A welding torch hangs beside a robot's tool flange on a bracket, and this part joins the two, so that a torch can be changed without teaching the robot again. From the centre of the flange's face outward, the flange offers a 25 mm recess 6 mm deep, four M6 threads on a 40 mm circle, at 45° to the dowel, and a 6 mm dowel standing out 7 mm at radius 20, square to the bracket's direction; the bracket's tongue, 30 mm wide, lies from 12 to 21 mm ahead of the face, starts 43 mm from the axis and has two M6 threads 50 mm out and 14 mm apart; from 62.3 mm out a fillet leads into the bracket's leg, which runs forward from 68.5 mm out. The wrist behind the flange is 88 mm across and ends 9 mm behind the face; the load is 6 kg, centred 100 mm ahead and 100 mm off the axis, with knocks, and 3,000 are needed a year.

Position matters most, so pilot, dowel hole and bracket slot are milled in one set-up from a block of 6061-T6.

A 66 mm disc carries a 24.96 mm pilot, 4 mm high, for the flange's recess. A reamed 6 mm hole, 10 mm deep, clocks it on the dowel. The disc is 28 mm thick, so that metal remains in front of the tongue, which ends 21 mm ahead of the flange's face.

From the disc a 42 mm wide, 14 mm thick arm reaches 62 mm out. A slot 30.1 mm wide and 7 mm deep holds the tongue square, and the two M6 screws clamp it. Along the arm their 6.6 mm holes alone would let it slide by 0.6 mm, and a changed torch might have to be taught again. So the slot ends 43 mm from the axis, where the tongue starts, and the tongue is pushed against that end while the screws are tightened. A 7 mm cutter relieves the end's two corners 1.1 mm into both the end and the side walls, which clears the tongue's square corners by 0.1 mm. All screws go in from the front, where a key reaches them.

Under the slot 7 mm remain. Across the screw holes that is 28.8 × 7²/6 = 235 mm³, and 59 N at 91 mm gives 23 MPa, which leaves a wide margin for knocks. The corners between arm and disc have 8 mm radii, the slot's reliefs 3.5 mm.

The model, in CadQuery:

```python
"""Tool mount. The origin is 100 behind the centre of the flange's face; -z points out of the face, -x toward the bracket."""

import cadquery as cq

FLANGE_L = 100
LEAD_IN = 0.5  # chamfer at the mouth of a seat
PLAY = 0.04  # off the diameter of a pilot or shaft that slips into its bore

DOWEL_D = 6
MOUNT_LOW, MOUNT_ARM_TOP, TONGUE_Z, BRACKET_HALF = -128, -114, -121, 15
MOUNT_R = 33
TONGUE_SCREWS = [(-50, -7), (-50, 7)]
SLOT_RELIEFS = [(-45.4, -12.65), (-45.4, 12.65)]  # 1.1 into the slot's end and sides, for the tongue's square corners

# flange and arm
arm = (
    cq.Workplane("XY", origin=(-31, 0, MOUNT_LOW))
    .rect(62, 42)
    .extrude(MOUNT_ARM_TOP - MOUNT_LOW)
    .edges("|Z and <X")
    .fillet(4)
)
mount = (
    cq.Workplane("XY", origin=(0, 0, MOUNT_LOW))
    .circle(MOUNT_R)
    .extrude(-FLANGE_L - MOUNT_LOW)
    .union(arm)
    .edges("|Z")
    .edges(cq.selectors.BoxSelector((-MOUNT_R, -22, MOUNT_LOW), (-20, 22, -FLANGE_L)))
    .fillet(8)
)

# face and pilot
pilot = (
    cq.Workplane("XY", origin=(0, 0, -FLANGE_L))
    .circle((25 - PLAY) / 2)
    .extrude(4)
    .faces(">Z")
    .chamfer(LEAD_IN)
)
mount = mount.union(pilot)

# slot for the bracket
slot = (
    cq.Workplane("XY", origin=(-59, 0, TONGUE_Z))
    .rect(32, 2 * (BRACKET_HALF + 0.05))  # the tongue is pushed against the slot's end
    .extrude(MOUNT_ARM_TOP - TONGUE_Z)
)
# slot's corner reliefs
reliefs = (
    cq.Workplane("XY", origin=(0, 0, TONGUE_Z))
    .pushPoints(SLOT_RELIEFS)
    .circle(7 / 2)
    .extrude(MOUNT_ARM_TOP - TONGUE_Z)
)
mount = mount.cut(slot).cut(reliefs)

face = cq.Workplane("XY", origin=(0, 0, -FLANGE_L))

# dowel hole
mount = (
    mount.copyWorkplane(face)
    .pushPoints([(0, 20)])
    .cskHole(DOWEL_D, DOWEL_D + 2 * LEAD_IN, 90, depth=10)
)

# flange screws
mount = mount.copyWorkplane(face).polarArray(20, 45, 360, 4).hole(6.6)

# bracket screws
mount = mount.copyWorkplane(face).pushPoints(TONGUE_SCREWS).hole(6.6)

result = mount
```
